The patient's calf rests in this part for hours, and it may have to bear a whole 25 kg leg. It hangs between two tubes, 18 mm in diameter, with axes 256 mm apart, on two straps 25 mm wide that pass under it. The straps cross it 84 and 186 mm footward of the knee axis. Each is held to it by two 3 mm rivets, 13 mm apart along the leg. Its underside hangs 38 mm below the tubes' axes.

Calves are up to 130 mm across. In full flexion the thigh's support swings close to the knee end: stay at least 50 mm from the knee axis at the rims, and 58 mm at the bottom. Skin contact, sweat and disinfectant. 300 a year.

Polypropylene sheet, 3 mm thick, suits skin, sweat and disinfectant, and gives a little under the leg. The shape curves one way only, so it can be cut flat and bent hot over a simple form. At 300 a year that spares a mould.

The trough has a flat bottom 32 mm wide, sides of 68 mm inside radius that wrap 68°, and short straight rims. That makes it about 160 mm wide inside, enough for a 130 mm calf, and leaves room for the straps to rise to the tubes. The straps carry the load from below, so the shell only spreads it.

It is 150 mm long, from 52 to 202 mm from the knee, which covers both straps. The ends are scooped 8 mm toward the foot at the bottom, so the knee end stands 60 mm off there and the thigh's support can pass. The rims' corners are rounded to 6 mm as seen from above; on the flat sheet that is 6 mm along the rim and about 15 mm down the side. Four 3.1 mm holes take the rivets.

Domed rivet heads would stand 1.8 mm proud under the calf for hours. So the holes are countersunk 90° to 6 mm on the inside. That is 1.45 mm deep, and leaves 1.55 mm of plain hole below. The rivets' designer is asked for 3 mm rivets with 90° countersunk heads, 6 mm across, which lie flush; their domed ends stay outside, under the straps.

The sheet's edges are square from the cut, and would press into the skin. While the sheet is still flat, a router rounds its inner edges to 1 mm, all the way round. The program draws them square, and says so in a comment.

The part in build123d (millimetres):

```python
"""Calf shell. The origin is on the centre line of its underside, midway along the rims, 127 mm footward of the knee axis and 38 mm below the tubes' axes; x points to the knee, z up."""

import math
from build123d import *

SIDES = (-1, 1)  # toward the foot, toward the knee
FRAME_Y = 128  # half the distance between the side tubes
SHEET, SHEET_R, FLOOR_Z = 1.5, 1.5, 6
TRAY_END = 226
TRAY_WALL_H = 26
CROSS_L = 81
CROSS_TOP = 46.5
CROSS_KNEE = 105
CROSS_END = 121
PANEL_W = 58
PANEL_WING = 9.5
TRACK_HALF = 38
BRACKET_T = 2
BRACKET_H = 60
BRACKET_LEG = 34
CALF_D = 18
THIGH_D = 16
SHELL_T = 3
SHELL_RIM = 6
SHELL_CORNER = 6
STRAP_T = 1.5
STRAP_OUT = 17.5
STRAP_DROOP = 3
CALF_SHELL = dict(start=-202, end=-52, depth=38, flat=16, radius=68, wrap=68, scoop=(-8, -8))  # scoop: how far each end shifts from the rim to the bottom
THIGH_SHELL = dict(start=48, end=177, depth=46, flat=18, radius=85, wrap=62, scoop=(33, 0))
CALF_STRAPS = (-186, -84)
RIVET_PITCH = 13
SADDLE_T = 2.5
EYE_T = 4
DISC_L = 9
WASHER_T = 1
STIRRUP_U = -106
STIRRUP_T = 4
STIRRUP_W = 34
STIRRUP_BEND = 32
BACK_T = 4
BACK_HALF = 59
SOLE_HALF = 55
SOLE_CORNER = 50
CUP_TIP = 145
TOE_STRAP = dict(w=143, u=-40, lean=0, width=38, reach=52)
INSTEP_STRAP = dict(w=40, u=-20, lean=28, width=30, reach=44)
WING_SLOT = 4
WING_LOOP = 2.5
ARCH_R = 28
CUSHION_T = 5
CUSHION_WRAP = 60


def sin(degrees):
    return math.sin(math.radians(degrees))


def cos(degrees):
    return math.cos(math.radians(degrees))


STIRRUP_HALF = FRAME_Y - EYE_T / 2 - WASHER_T - DISC_L


def folded(thickness, right, left=None):
    """Section of a bent sheet whose underside starts at the origin. A run is (straight, angle up, inside radius); left mirrors right unless given."""
    under, over = [], []
    for hand, runs in ((1, right), (-1, right if left is None else left)):
        at, heading = Vector(0, 0), 0
        for straight, angle, radius in runs:
            ahead, up = Vector(hand * cos(heading), sin(heading)), Vector(-hand * sin(heading), cos(heading))
            if straight:
                under.append(Edge.make_line(at, at + ahead * straight))
                over.append(Edge.make_line(at + up * thickness, at + up * thickness + ahead * straight))
                at += ahead * straight
            if angle:
                lift = radius + thickness if angle > 0 else -radius
                centre, ups = at + up * lift, [Vector(-hand * sin(heading + angle * k / 2), cos(heading + angle * k / 2)) for k in range(3)]
                under.append(Edge.make_three_point_arc(*[centre - u * lift for u in ups]))
                over.append(Edge.make_three_point_arc(*[centre - u * (lift - thickness) for u in ups]))
                at, heading = centre - ups[2] * lift, heading + angle
        over.append(Edge.make_line(at, at + Vector(-hand * sin(heading), cos(heading)) * thickness))
    return Face(Wire(under + over))


def bent_strip(width, fold):
    """A strip of that width along x, bent as the fold says."""
    with BuildPart() as strip:
        extrude(Plane.YZ * folded(*fold), amount=width / 2, both=True)
    return strip.part


def hammock(shell, tube):
    """Angle and length of a strap's straight run from under a shell to the top of its buckle's saddle."""
    radius = shell["radius"] + SHELL_T
    across, rise, radii = FRAME_Y - shell["flat"], shell["depth"] - radius, radius + STRAP_T + tube / 2 + SADDLE_T
    length = math.sqrt(across**2 + rise**2 - radii**2)
    return math.degrees(math.atan2(rise, across) + math.atan2(radii, length)), length


def shell_fold(shell):
    return SHELL_T, [(shell["flat"], shell["wrap"], shell["radius"]), (SHELL_RIM, 0, 0)]


def shell_strap_fold(shell, tube, tail):
    angle, length = hammock(shell, tube)
    return STRAP_T, [(shell["flat"], angle, shell["radius"] + SHELL_T), (length, -angle, tube / 2 + SADDLE_T), (STRAP_OUT, -90, STRAP_DROOP), (tail, 180, STRAP_T), (9, 0, 0)]


def foot_strap_fold(strap):
    """An arch over the foot; each end passes through its wing and is turned back on itself."""
    return STRAP_T, [(ARCH_FLAT, 90, ARCH_R), (strap["reach"] - ARCH_R - STRAP_T - WING_SLOT / 2 - 1, -180, WING_LOOP), (14, 0, 0)]


ARCH_FLAT = BACK_HALF + BACK_T / 2 - WING_LOOP - ARCH_R - STRAP_T
CROSS_SLANT = (CROSS_END - CROSS_KNEE) / cos(45)
LID_TANGENT = SHEET_R * math.tan(math.radians(22.5))
CORNER = SHEET + SHEET_R
FOLDS = {
    "tray": (SHEET, [(TRAY_END - CORNER, 90, SHEET_R), (TRAY_WALL_H - CORNER, 0, 0)], []),
    "panel": (SHEET, [(PANEL_W / 2 - CORNER, 90, SHEET_R), (PANEL_WING - CORNER, 0, 0)]),
    "cross_member": (SHEET, [(CROSS_L / 2 - CORNER, 90, SHEET_R), (CROSS_TOP - FLOOR_Z - CORNER, 0, 0)]),
    "cross_lid": (SHEET, [(CROSS_KNEE - TRACK_HALF - 0.5 - LID_TANGENT, -45, SHEET_R), (CROSS_SLANT - LID_TANGENT - 0.2, 0, 0)], []),
    "motor_bracket": (BRACKET_T, [(BRACKET_H / 2 - 2 * BRACKET_T, 90, BRACKET_T), (BRACKET_LEG - 2 * BRACKET_T, 0, 0)]),
    "stirrup": (STIRRUP_T, [(STIRRUP_HALF - STIRRUP_BEND - STIRRUP_T, 90, STIRRUP_BEND), (STIRRUP_W / 2 - STIRRUP_U - STIRRUP_BEND - STIRRUP_T, 0, 0)]),
    "back_plate": (BACK_T, [(BACK_HALF - BACK_T, 90, BACK_T), (55, 0, 0)]),
    "heel_cup": (SHELL_T, [(SOLE_HALF - SOLE_CORNER, 90, SOLE_CORNER - SHELL_T), (CUP_TIP - SOLE_CORNER, 0, 0)]),
    "calf_shell": shell_fold(CALF_SHELL),
    "thigh_shell": shell_fold(THIGH_SHELL),
    "calf_strap": shell_strap_fold(CALF_SHELL, CALF_D, 60),
    "thigh_strap": shell_strap_fold(THIGH_SHELL, THIGH_D, 38),
    "toe_strap": foot_strap_fold(TOE_STRAP),
    "instep_strap": foot_strap_fold(INSTEP_STRAP),
    "instep_pad": (CUSHION_T, [(ARCH_FLAT, CUSHION_WRAP, ARCH_R - CUSHION_T), (2, 0, 0)]),
}
name = "calf_shell"
sizes = CALF_SHELL
straps = CALF_STRAPS

half, middle = (sizes["end"] - sizes["start"]) / 2, (sizes["start"] + sizes["end"]) / 2
with BuildPart() as blank:
    add(bent_strip(4 * half, FOLDS[name]))
    rim = blank.part.bounding_box().max.Y
    with BuildSketch() as plan:
        ends = [[(s * half, -rim), (s * half + shift, -sizes["flat"]), (s * half + shift, sizes["flat"]), (s * half, rim)] for s, shift in zip(SIDES, sizes["scoop"])]
        Polygon(*ends[1], *ends[0][::-1], align=None)
        fillet([v for v in plan.vertices() if abs(v.Y) > rim - 1], SHELL_CORNER)
    extrude(amount=2 * sizes["depth"], mode=Mode.INTERSECT)
with BuildPart() as trough:
    # The edges are drawn square; the inner ones are rounded to 1 mm all the way round, before the sheet is bent.
    add(Solid.thicken(Shell([face for face in blank.faces() if face.normal_at().Z < -0.3]), -SHELL_T))
    with Locations([(x - middle + s * RIVET_PITCH / 2, 0, SHELL_T) for x in straps for s in SIDES]):
        CounterSinkHole(3.1 / 2, 6 / 2, counter_sink_angle=90)  # the rivets lie flush under the calf

result = trough.part
```
